- This sliding catch holds a switch or lamp on a 35 mm DIN rail. The device must snap on by hand and come off with a screwdriver.
- Heights count down from the rail's lower edge, depths from its front face. The rail's lip is 1.5 mm thick.
- The case guides the catch in a slot 13.3 mm wide, from 1.4 to 4.3 mm behind the face. The slot opens into the rail recess 0.3 mm down. The case ends 26.5 mm down.
- A pocket 6.3 mm wide reaches 2 mm in front of the face, from 1.3 to 6.2 mm down; above that, only up to the face. It allows 2.5 mm for release.
- A coil spring, 3.2 mm across, stands on a seat 12.7 mm down. At 9 mm long it pushes up with 7 N, and it gains 3.6 N/mm.
- Two per board, 100,000 a year, used dry.

A catch that slides dry in a plastic slot calls for acetal, which has low friction. Moulding gives catch, lug and eye in one piece.

- The blade is 13 x 2.6 mm, with 0.3 mm of play in the slot each way. It hooks 1.4 mm behind the rail's lip; the 2.5 mm of travel frees it with 1.1 mm to spare.
- The hook's back is a ramp of about 45°. Off the rail it starts 0.2 mm below the recess's edge, so the lip always meets the slope and pushes the catch down.
- A lug 6 mm wide takes the spring and ends the travel. A toe above it presses on the rail's edge with the spring's 7 N and takes up the device's play.
- The blade runs 4 mm past the case, so its 2.2 x 9 mm screwdriver eye lies clear.
- Opening takes 7 + 2.5 x 3.6 = 16 N.

The model, in OpenSCAD:

```openscad
// Long clip. x runs out from the rail's front face, y up from the rail's middle,
// which lies 17.5 mm above its lower edge, and z across from the clip's middle.

$fn = 96;

DRAFT = 0.5;
SLIDE = 0.15;  // play beside a part that slides
EDGE_R = 0.5;
RAIL_W = 35;
FOOT_SLOT = 1.55;
CLIP_W = 13;
CLIP_T = 2.6;
CLIP_REACH = 1.4;
CLIP_LAND = 0.4;
CLIP_RAMP = 2.3;  // off the rail too, the ramp runs past the recess's edge
CLIP_EYE = [2.2, 9];  // for a screwdriver: its size
CLIP_EYE_AT = 2.5;  // and its middle from the end
LONG_CLIP_END = -48;
CLIP_LUG_V = [-21.2, -19.2];
CLIP_LUG_W = 6;
CLIP_POCKET_U = 2;

eps = 0.01;
sink = 0.5;  // how far the lugs reach into the clip

end = LONG_CLIP_END;
front = -FOOT_SLOT;
back = -FOOT_SLOT - CLIP_T;
tip = CLIP_REACH - RAIL_W / 2;

// Sketches (y, z), runs along x
module side(x) {
    translate([x, 0, 0]) rotate([90, 0, 90]) children();
}

// Stands on the clip's front, where it spans v and CLIP_LUG_W, and narrows towards top
module lug(v, top) {
    height = top - front + sink;
    foot = [v[1] - v[0], CLIP_LUG_W] + 2 * sink * tan(DRAFT) * [1, 1];
    head = foot - 2 * height * tan(DRAFT) * [1, 1];
    side(front - sink)
        translate([(v[0] + v[1]) / 2, 0, 0])
            linear_extrude(height = height, scale = [head[0] / foot[0], head[1] / foot[1]])
                square(foot, center = true);
}

difference() {
    union() {
        // ramped catch for the IEC 60715 rail
        linear_extrude(height = CLIP_W, center = true)
            polygon([
                [front, end],
                [front, tip],
                [front - CLIP_LAND, tip],
                [back, tip - CLIP_RAMP],
                [back, end]
            ]);
        lug(CLIP_LUG_V, CLIP_POCKET_U - 2 * SLIDE);
        lug([CLIP_LUG_V[0], -RAIL_W / 2], -2 * SLIDE);  // toe that pinches the rail
    }
    side(back - eps)
        translate([end + CLIP_EYE_AT, 0, 0])
            linear_extrude(height = CLIP_T + 2 * eps)
                offset(r = EDGE_R) offset(delta = -EDGE_R)
                    square(CLIP_EYE, center = true);
}
```
